A linear slide has a body 425 mm long, open at both sides and on top. This part closes one side and half the top; two go on each slide, 2,000 a year. Heights are from the machine bed, widths from the slide's centreline.

- Base: shoulder that slopes up from 12 mm height at the outside to 13.5 mm, with a lip behind it, outer face at 31.5 mm, up to 16 mm.
- End units: flat pads at 31.2 mm, M3 threads 7 mm from each end of the body at 20.5 mm height. At the idler end a perch for the band, 25.6 mm wide, reaches 11 mm in between the two covers.
- A steel sealing band, 30 mm wide, lies at 43 mm height and is held by magnet strips 4 × 1 mm.
- The carriage's keel, 23.6 mm wide, runs between the two covers. Its table passes at 43.5 mm.
- On one side, M3 square nuts (5.5 × 1.8 mm) at 33.5 mm height must hold switches anywhere along the length.
- The slide may be 65 mm wide here.

Everything this part does along its length is the same section, so it is a 6063-T6 extrusion with 1.2 mm walls, sawn to 424.6 mm, drilled and anodised. The piece is symmetrical end to end; turned half round, it also serves the other side, nut slot included.

The slot is 6 mm wide and 2.3 mm deep behind a 3.2 mm mouth, so the nuts slide but cannot turn. At the top a sill at 42 mm carries the 1 mm magnet, which brings the band to 43 mm. The sill ends 13 mm off centre, 1.2 mm from the keel and 0.2 mm from the perch.

The lower edge thins to 0.7 mm and laps the base's lip by 2.3 mm with 0.2 mm of play. A push low on the side therefore lands on the base. But the base is an extrusion too, and each of the two faces can be 0.1 mm out. With only 0.05 mm of play the lip could stand 0.15 mm in the cover's way and keep it from lying flat on its pads; 0.2 mm takes up both errors. Two corners of 0.4 mm, the least radius elsewhere on the section's rounded corners, don't fit in 0.7 mm of wall, so the two at the bottom are rounded 0.3 mm. The only screws are at the ends, 411 mm apart, so the upper edge at mid-length is the soft spot. Two 9 × 3 mm vents go through the slot's floor near the ends.

CAD program (FreeCAD, mm):

```python
"""Side cover."""

import math

import FreeCAD as App
import Part
from FreeCAD import Vector

STROKE = 250
IDLER_MARGIN = 101  # idler end to the carriage's middle at the end of its stroke
MOTOR_MARGIN = 159
LENGTH = IDLER_MARGIN + STROKE + MOTOR_MARGIN
HEIGHT = 43
END_PLATE_T = 7
HOUSING_L = 78
HOUSING_X = LENGTH - HOUSING_L
BODY_L = HOUSING_X - END_PLATE_T
CLEAR = {2.5: 2.9, 3: 3.4, 4: 4.5}
BASE_H = 13.5
LIP_Y, LIP_Z = 31.5, 16  # backs the cover's lower edge along its whole length
DIE_R = 0.4  # least corner radius of the extrusions, but for the lower edge's SKIRT_R; only the groove is drawn sharp
COVER_Y, COVER_TOP, COVER_R = 32.4, 42.8, 3.5
COVER_T = 1.2
SKIRT_PLAY, SKIRT_R = 0.2, 0.3  # the lip's face and the cover's can each be 0.1 out; two corners of DIE_R don't fit in the thin edge
COVER_SEAM = 0.2
COVER_L = BODY_L - 2 * COVER_SEAM
OPENING, SILL_T = 26, 0.9  # between the sills that carry the magnet strips
MAGNET_W, MAGNET_T = 4, 1
SLOT_Z, SLOT_MOUTH = 33.5, 3.2
SLOT_W, SLOT_DEPTH, SLOT_WALL = 6, 2.3, 1  # takes DIN 562 M3 nuts
VENT_L, VENT_W, VENT_END = 9, 3, 7  # through the slot's floor, near each end
GROOVE_Z, GROOVE_DEPTH = 27, 0.4
COVER_SCREW_END, COVER_SCREW_Z = 7, 20.5


def outline(corners, x):
    """A face across the x axis, from corners given as y, z and radius."""
    points = [Vector(x, y, z) for y, z, radius in corners]
    bends = []
    for i, corner in enumerate(points):
        radius = corners[i][2]
        if not radius:
            bends.append((corner, corner, corner))
            continue
        back = (points[i - 1] - corner).normalize()
        ahead = (points[(i + 1) % len(points)] - corner).normalize()
        half = back.getAngle(ahead) / 2
        reach = radius / math.tan(half)
        middle = corner + (back + ahead).normalize() * (radius / math.sin(half) - radius)
        bends.append((corner + back * reach, middle, corner + ahead * reach))
    edges = []
    for i, (start, middle, end) in enumerate(bends):
        edges.append(Part.LineSegment(bends[i - 1][2], start).toShape())
        if corners[i][2]:
            edges.append(Part.Arc(start, middle, end).toShape())
    return Part.Face(Part.Wire(edges))


COVER_HOLES_X = (COVER_SCREW_END - BODY_L / 2, BODY_L / 2 - COVER_SCREW_END)
VENTS_X = (VENT_END - BODY_L / 2, BODY_L / 2 - VENT_END)
VENT_DEPTH = SLOT_DEPTH + 2 * SLOT_WALL


def cover_section():
    inner, lip, bottom, skirt = COVER_Y - COVER_T, COVER_Y - SLOT_WALL, BASE_H + COVER_SEAM, LIP_Y + SKIRT_PLAY
    floor, mouth, slot = lip - SLOT_DEPTH, SLOT_MOUTH / 2, SLOT_W / 2
    back, rib = floor - SLOT_WALL, slot + SLOT_WALL
    edge, rebate, sill, under = OPENING / 2, OPENING / 2 + MAGNET_W + DIE_R, HEIGHT - MAGNET_T, COVER_TOP - COVER_T
    return [
        (skirt, bottom, SKIRT_R), (COVER_Y, bottom, SKIRT_R),
        (COVER_Y, GROOVE_Z - GROOVE_DEPTH, 0), (COVER_Y - GROOVE_DEPTH, GROOVE_Z, 0), (COVER_Y, GROOVE_Z + GROOVE_DEPTH, 0),
        (COVER_Y, SLOT_Z - mouth, DIE_R), (lip, SLOT_Z - mouth, DIE_R), (lip, SLOT_Z - slot, DIE_R), (floor, SLOT_Z - slot, DIE_R),
        (floor, SLOT_Z + slot, DIE_R), (lip, SLOT_Z + slot, DIE_R), (lip, SLOT_Z + mouth, DIE_R), (COVER_Y, SLOT_Z + mouth, DIE_R),
        (COVER_Y, COVER_TOP, COVER_R), (rebate + DIE_R, COVER_TOP, DIE_R), (rebate, sill, DIE_R), (edge, sill, DIE_R), (edge, sill - SILL_T, DIE_R),
        (rebate + SILL_T, sill - SILL_T, DIE_R), (rebate + 2 * SILL_T, under, DIE_R), (inner, under, COVER_R - COVER_T),
        (inner, SLOT_Z + rib, DIE_R), (back, SLOT_Z + rib, 1), (back, SLOT_Z - rib, 1), (inner, SLOT_Z - rib, DIE_R),
        (inner, LIP_Z + COVER_T, DIE_R), (skirt, LIP_Z + COVER_SEAM, DIE_R)]


def vent(x):
    r, straight = VENT_W / 2, (VENT_L - VENT_W) / 2
    a = Vector(x - straight, COVER_Y, SLOT_Z - r)
    b = Vector(x + straight, COVER_Y, SLOT_Z - r)
    c = Vector(x + straight, COVER_Y, SLOT_Z + r)
    d = Vector(x - straight, COVER_Y, SLOT_Z + r)
    wire = Part.Wire([
        Part.LineSegment(a, b).toShape(),
        Part.Arc(b, Vector(x + VENT_L / 2, COVER_Y, SLOT_Z), c).toShape(),
        Part.LineSegment(c, d).toShape(),
        Part.Arc(d, Vector(x - VENT_L / 2, COVER_Y, SLOT_Z), a).toShape()])
    return Part.Face(wire).extrude(Vector(0, -VENT_DEPTH, 0))


cover = outline(cover_section(), -COVER_L / 2).extrude(Vector(COVER_L, 0, 0))
for x in COVER_HOLES_X:
    cover = cover.cut(Part.makeCylinder(CLEAR[3] / 2, COVER_T, Vector(x, COVER_Y, COVER_SCREW_Z), Vector(0, -1, 0)))
for x in VENTS_X:
    cover = cover.cut(vent(x))

result = cover
Part.show(result)
```
